The inner half of a walking toy's left leg hangs on the drive and carries the whole 1.5 N weight at every other step. Its datum is the hip axis on the leg's seam. An acetal crank pin, 5.2 mm across at its end and 0.7 degrees tapered, comes from a collar 7.2 mm inside the seam and ends 2.2 mm outside it. A 4.4 mm rear post ends 3 mm inside the seam, and must slide through points 17.4 mm behind and 1.9 above, and 24.6 behind and 4.1 above. Screws with 6.4 mm flanges close both ends but must not bind. The outer half is held by 2 mm screws, 3 mm ahead and 36.5 below, and 11.5 behind and 6 below; the first also clamps a 3.6 mm thick eye of the foot. The shell must clear the foot's spine, 8.8 mm wide with its top 40.2 below, and the foot's rear bar, 8.4 mm wide, 12.6 behind, with its top 43 below. The leg may lean 1 degree at most, and 100,000 are made a year.

Lean sets the hip. With 0.15 mm of play on the pin, 1 degree needs a bearing about 9 mm long, and the shell alone is 7 mm deep. So a sleeve runs on through it and 2 mm past the seam. It ends 0.2 mm short of the pin's end, and the flanged screw cannot clamp it.

The rear post gets a slot 4.6 mm wide, sloped at about 17 degrees so that it passes through both given points, and running 3.2 mm further at each end. Its rim is 3.8 mm deep, which spreads the load, and also stops 0.2 mm short of the post's end.

The shell is ABS with walls of about 1.2 mm. Sleeve, slot and screw pockets all lie square to the seam, so the mould only opens and shuts. The screw heads sink into 4.2 mm pockets on this side. At the ankle the screw tower ends 1.72 mm from the seam and presses on the foot's eye.

The part in FreeCAD (millimetres):

```python
"""Left leg inner.

The origin lies on the seam, 48 mm below the hip axis; y runs up, and z inward to the drive.
The shell is drawn with x running back, and mirrored at the end, so that in the result x runs forward.
"""

import math
import FreeCAD as App
import Part
from FreeCAD import Vector

WALL = 1.2
DRAFT = 1.2
CORE_DRAFT = 0.7  # on bosses, bores and ribs
PLAY = 0.2  # across a running or slip fit between two mouldings
CLEAR_D = 2.2
POCKET_D = 4.2
TOWER_D = 6.4
HIP = 48  # hip axis above the origin
PITCH = 29.5  # the hull points so far down
LEG_X = 24  # seam of each leg from the middle
THROW = 6.4  # crank pin from the crank axis
REAR = (21, 3)  # rear shaft behind and above the crank axis
REAR_THROW, REAR_LAG = 3, 21
MODULE = 0.5
CRANK_TEETH = 38
IDLER_TEETH = 14
PIN_D, PIN_END, HIP_PLAY = 5.2, 26.2, 0.15  # on this long pin a leg leans 1 degree at most
POST_D, POST_END = 4.4, 21
LEG = [(-6.6, 48, 0.5), (-5.2, 53.6, 0.6), (10, 57.2, 60), (33.5, 59, 0.8), (33.5, 46.5, 1), (21, 37.4, 1), (14, 37.2), (15, 30), (15, 24), (11.5, 15), (9.4, 11),
       (9.4, 1), (-21.5, 1), (-21.5, 7.4, 2), (-18.5, 11.4, 3), (-9.4, 19, 4), (-6, 33.5), (-6, 37.5), (-4.9, 39), (-4.9, 46.5)]
LEG_INNER_H = 7
KNEECAP = [(20.4, -9.3, -4, 4.6, 0.5, 0.2), (21.2, -10.6, -4, 4.9, 1.2, 0.2), (31, -11.6, -3, 5.4, 2.9, 0.2), (33.4, -6.4, -3, 5.7, 0.3, 0.2)]
CALF_INNER = [(-6.2, 17.2), (4.5, 20.8), (9.2, 29.4), (15.8, 29.8), (18.6, 22.8), (13, 15), (12.8, 11.2)]
CALF_INNER_H = 8.6
TENDON = [(10, 36), (16.2, 36), (18.4, 31), (19, 24), (16, 17), (14.2, 13.4), (10, 13.4)]
TENDON_H, TENDON_RIBS = 4.2, [(16.4, 34.6), (17.3, 32.6), (18, 30.5), (18.3, 28.4)]
HEEL_PINS = [((18.2, 23), 5.2, 5.4), ((11, 8.6), 4.4, 6.6)]  # place, across, high
HEEL_TAB = [(12, 12.4), (17, 12.4), (17, 13.7), (12, 13.7)]
INSTEP_GROOVE = (19, 1.7, 0.4)  # up to, half width, deep
BELL_INNER = [(3, -13.6, 10, 11.5, 11, 11), (7.5, -13, 9.9, 10.9, 11, 10), (12, -10.6, 9.6, 8.9, 10, 9), (16.5, -7.5, 9, 6.3, 8, 7)]
HOOF_INNER = [(0.8, -14.4, 10.8, 12.3, 11, 12), (3, -14.3, 10.7, 12.2, 11, 12), (5.2, -14, 10.5, 11.9, 11, 11.5)]
TOE_GROOVES = [-8.5, -4, 0.5, 4.5]
ANKLE_AT, THIGH_SCREW_AT, EYE_FACE = (-3, 11.5), (11.5, 42), 1.72  # the ankle screw squeezes the foot's eye between two shoulders
LEG_SCREWS = [(ANKLE_AT, 1.4, EYE_FACE, 3), (THIGH_SCREW_AT, 3, 3, 4.2)]  # place; past the seam: end of the boss, foot of the tower, seat
SPINE_CHANNEL, SPINE_CHANNEL_H = [(-26, -3), (16, -3), (16, 6.1), (9, 6.1), (0, 7.9), (-26, 7.9)], 4.6
HEEL_NOTCH = [(8.2, -3), (16, -3), (16, 5.3), (9.6, 5.3), (8.2, 3.9)]  # for the rear bar
PIVOT_RIM_D = 7.4
SLOT_RUN_OUT = 3.2  # past the post's travel, at each end
THROUGH = 40


def slope(degrees):
    return math.tan(math.radians(degrees))


def polar(radius, degrees, origin=(0, 0)):
    return origin[0] + radius * math.cos(math.radians(degrees)), origin[1] + radius * math.sin(math.radians(degrees))


def bearing(start, end):
    return math.degrees(math.atan2(end[1] - start[1], end[0] - start[0]))


def box(x0, x1, y0, y1):
    return [(x0, y0), (x1, y0), (x1, y1), (x0, y1)]


def outline(corners, inset=0.0, z=0.0):
    """The closed wire through the corners, moved in by inset."""
    spots = [Vector(c[0], c[1], z) for c in corners]
    count = len(spots)
    hand = math.copysign(1, sum(spots[k - 1].cross(spots[k]).z for k in range(count)))
    bends = []
    for k, corner in enumerate(corners):
        come, go = (spots[k] - spots[k - 1]).normalize(), (spots[(k + 1) % count] - spots[k]).normalize()
        turn = math.atan2(come.cross(go).z, come.dot(go))
        inward = Vector(0, 0, hand).cross(come + go).normalize()
        tip = spots[k] + inward * (inset / math.cos(turn / 2))
        if len(corner) == 2:
            bends.append([tip])
            continue
        convex = math.copysign(1, turn * hand)
        radius = max(corner[2] - convex * inset, 0.2)
        reach = radius * abs(math.tan(turn / 2))
        bends.append([tip - come * reach, tip + inward * (convex * radius * (1 / math.cos(turn / 2) - 1)), tip + go * reach])
    edges = []
    for k, bend in enumerate(bends):
        if len(bend) == 3:
            edges.append(Part.Arc(*bend).toShape())
        edges.append(Part.makeLine(bend[-1], bends[(k + 1) % count][0]))
    return Part.Wire(edges)


def ruled_loft(wires):
    """Straight from wire to wire, with true planes wherever a side is flat."""
    faces = []
    for face in Part.makeLoft(wires, True, True).Faces:
        if isinstance(face.Surface, Part.BSplineSurface) and len(face.Vertexes) == 4:
            u0, u1, v0, v1 = face.ParameterRange
            u, v = (u0 + u1) / 2, (v0 + v1) / 2
            corners = [face.valueAt(*uv) for uv in ((u0, v0), (u1, v0), (u1, v1), (u0, v1))]
            normal = (corners[2] - corners[0]).cross(corners[3] - corners[1]).normalize()
            if all(abs((face.valueAt(*uv) - corners[0]).dot(normal)) < 1e-8 for uv in ((u1, v0), (u, v0), (u, v1), (u0, v), (u1, v))):
                face = Part.Face(Part.makePolygon(corners + corners[:1]))
        faces.append(face)
    skin = Part.Compound(faces)
    skin.sewShape()
    return Part.makeSolid(skin.Shells[0])


def pad(corners, top, edge=0.0, inset=0.0, base=0.0, draft=DRAFT):
    """A drafted prism that narrows from base to top (either may be the higher), with a bevel of edge round its top."""
    way, high = math.copysign(1, top - base), abs(top - base)
    lean = (high - edge) * slope(draft)
    levels = [(inset, base), (inset + lean, top - way * edge)] + ([(inset + lean + edge, top)] if edge else [])
    return ruled_loft([outline(corners, *level) for level in levels])


def sunk(corners, floor, grow=0.0):
    """A prism that widens upward from floor: a recess in the outside, or a rib that hangs in the inside."""
    return pad(corners, floor + THROUGH, inset=-grow, base=floor, draft=-CORE_DRAFT)


def post(at, d, top, edge=0.0, base=0.0, draft=DRAFT):
    """A round pad."""
    way, high = math.copysign(1, top - base), abs(top - base)
    r = d / 2 - (high - edge) * slope(draft)
    axis = Vector(0, 0, way)
    body = Part.makeCone(d / 2, r, high - edge, Vector(*at, base), axis)
    if edge:
        body = body.fuse(Part.makeCone(r, r - edge, edge, Vector(*at, top - way * edge), axis))
    return body


def tower(at, d, floor=0.0):
    """A round that widens upward from floor: a boss that hangs in the inside, or a pocket in the outside."""
    return post(at, d, floor + THROUGH, base=floor, draft=-CORE_DRAFT)


def bore(at, d, z0, z1):
    return Part.makeCylinder(d / 2, z1 - z0, Vector(*at, z0))


def section(y, x0, x1, high, r0, r1, shear, round_corners):
    """An arch across y, with drafted sides; shear leans it, so that a body's ends have draft too."""
    def spot(x, z):
        return Vector(x, y + shear * z, z)

    def side(x, r, way):
        knee = high - min(r, 0.88 * high)
        foot, start, end = spot(x, 0), spot(x + way * knee * slope(DRAFT), knee), spot(x + way * (high * slope(DRAFT) + r), high)
        tip = spot(x + way * high * slope(DRAFT), high)
        if round_corners:
            curve = Part.BezierCurve()
            curve.setPoles([start, start + (tip - start) * 0.56, end + (tip - end) * 0.56, end])
            corner = curve.toShape()
        else:
            corner = Part.makeLine(start, end)
        return foot, end, [Part.makeLine(foot, start), corner]

    spare = min(1, (x1 - x0 - 2 * high * slope(DRAFT) - 0.1) / (r0 + r1))
    (a, b, left), (c, d, right) = side(x0, r0 * spare, 1), side(x1, r1 * spare, -1)
    return Part.Wire([*left, Part.makeLine(b, d), *right[::-1], Part.makeLine(c, a)])


def swell(rows, inset=0.0, ends=None, round_corners=True, ruled=False):
    """A body along y through rows. inset gives the room inside it; ends moves its two ends in (by inset, if left out)."""
    first, last = ends or (inset, inset)
    wires = []
    for k, (y, x0, x1, high, r0, r1) in enumerate(rows):
        end = (k == 0) - (k == len(rows) - 1)
        y += {1: first, 0: 0, -1: -last}[end]
        wires.append(section(y, x0 + inset, x1 - inset, high - inset, max(r0 - 0.6 * inset, 0.2), max(r1 - 0.6 * inset, 0.2), end * slope(DRAFT), round_corners))
    return ruled_loft(wires) if ruled or len(rows) == 2 else Part.makeLoft(wires, True, False, False, 8)


def ridge(rows, inset=0.0, ends=None):
    """A faceted body along y through rows."""
    return swell(rows, inset, ends, False, True)


def centres(*teeth):
    return MODULE * sum(teeth) / 2


def apex(a, to_a, b, to_b):
    """The point at these distances from a and b, on the left of the way from a to b."""
    span = math.dist(a, b)
    return polar(to_a, bearing(a, b) + math.degrees(math.acos((to_a**2 + span**2 - to_b**2) / (2 * to_a * span))), a)


def meshing(at, teeth, mate_at, mate_teeth, mate_turn):
    """The turn at which a gear's teeth lie in the gaps of its mate."""
    line = bearing(mate_at, at)
    return line + 180 + (180 + (line - mate_turn) * mate_teeth) / teeth


CRANK_AT = (0, 0)
REAR_AT = polar(math.hypot(*REAR), bearing(CRANK_AT, REAR) - PITCH)
IDLER_AT = apex(CRANK_AT, centres(CRANK_TEETH, IDLER_TEETH), REAR_AT, centres(CRANK_TEETH, IDLER_TEETH))
CRANK_TURN = -PITCH  # the left pin points straight back
IDLER_TURN = meshing(IDLER_AT, IDLER_TEETH, CRANK_AT, CRANK_TEETH, CRANK_TURN)
REAR_TURN = CRANK_TURN - REAR_LAG  # to the nearest tooth
REAR_TURN += math.remainder(meshing(REAR_AT, CRANK_TEETH, IDLER_AT, IDLER_TEETH, IDLER_TURN) - REAR_TURN, 360 / CRANK_TEETH)
POSTS = [polar(side * REAR_THROW, REAR_TURN + PITCH, REAR) for side in (1, -1)]
SLOT_ENDS = [(y - side * THROW, HIP + z) for side, (y, z) in zip((1, -1), POSTS)]
SLOT_SLANT = bearing(*SLOT_ENDS)


def slot(d, floor=0.0):
    """The guide for the rear post, or the rim or opening round it."""
    r, length = d / 2, math.dist(*SLOT_ENDS) + SLOT_RUN_OUT
    corners = [(x, y, r - 0.01) for x, y in box(-r - SLOT_RUN_OUT, length + r, -r, r)]
    return sunk(corners, floor).rotated(Vector(0, 0, 0), Vector(0, 0, 1), SLOT_SLANT).translated(Vector(*SLOT_ENDS[0], 0))


def leg_skin(high, calf, calf_high, bell, hoof):
    skin = pad(LEG, high, 0.4)
    skin = skin.fuse([ridge(KNEECAP), pad(calf, calf_high, 0.5), pad(TENDON, TENDON_H, 0.4), pad(HEEL_TAB, 5.6)]).removeSplitter()
    skin = skin.fuse([post(at, 1.9, TENDON_H + 0.5, 0.3) for at in TENDON_RIBS]).removeSplitter()
    for at, d, top in HEEL_PINS:
        skin = skin.fuse(post(at, d, top, 0.3)).removeSplitter()
        skin = skin.cut(tower(at, d - 2, top - 0.5))
    skin = skin.fuse(swell(bell)).removeSplitter()
    skin = skin.fuse(swell(hoof, 0.35, ends=(0.15, 0.15))).removeSplitter()
    toes = swell(hoof).cut([sunk(box(x - 0.4, x + 0.4, 0, 6), 0) for x in TOE_GROOVES])
    skin = skin.fuse(toes.Solids).removeSplitter()
    top, half, deep = INSTEP_GROOVE
    groove = pad(box(-25, -5, SPINE_CHANNEL[-1][1] - 1, top), half)
    return skin.cut(groove.cut(pad(LEG, high, inset=deep, draft=-CORE_DRAFT)))


def leg_room(high, calf, calf_high, bell):
    room = pad([corner[:2] for corner in LEG], high - WALL, inset=WALL)
    room = room.fuse([
        pad(calf, min(calf_high, high + 0.9) - WALL, inset=WALL + 0.2),
        swell(bell, WALL + 0.1, ends=(-0.5, 1)),
        ridge(KNEECAP[1:3], WALL, ends=(0.6, 0.4)),
    ]).removeSplitter()
    return room.cut(sunk(HEEL_NOTCH, SPINE_CHANNEL_H - 0.5, WALL))


def leg_inner():
    """The shell next to the gearbox, which hangs on the crank pin and the rear post."""
    rim, sleeve = LEG_X - POST_END + PLAY, LEG_X - PIN_END + PLAY
    room = leg_room(LEG_INNER_H, CALF_INNER, CALF_INNER_H, BELL_INNER)
    room = room.cut([tower((0, HIP), PIVOT_RIM_D + 0.6), slot(PIVOT_RIM_D, rim)])
    room = room.cut([tower(at, TOWER_D, foot) for at, _, foot, _ in LEG_SCREWS])

    shell = leg_skin(LEG_INNER_H, CALF_INNER, CALF_INNER_H, BELL_INNER, HOOF_INNER)
    shell = shell.cut(room)
    shell = shell.cut([pad(SPINE_CHANNEL, SPINE_CHANNEL_H), pad(HEEL_NOTCH, 15, draft=-CORE_DRAFT, inset=0.1)])
    shell = shell.fuse(post((0, HIP), PIVOT_RIM_D, sleeve, draft=CORE_DRAFT)).removeSplitter()
    shell = shell.cut([tower((0, HIP), PIN_D + HIP_PLAY, sleeve - PLAY), slot(POST_D + PLAY, rim - PLAY)])
    for at, _, _, seat in LEG_SCREWS:
        shell = shell.cut([tower(at, POCKET_D, seat), bore(at, CLEAR_D, 0, LEG_INNER_H)])
    return shell.removeSplitter()


part = leg_inner()

result = part.mirror(Vector(0, 0, 0), Vector(1, 0, 0))
Part.show(result)
```
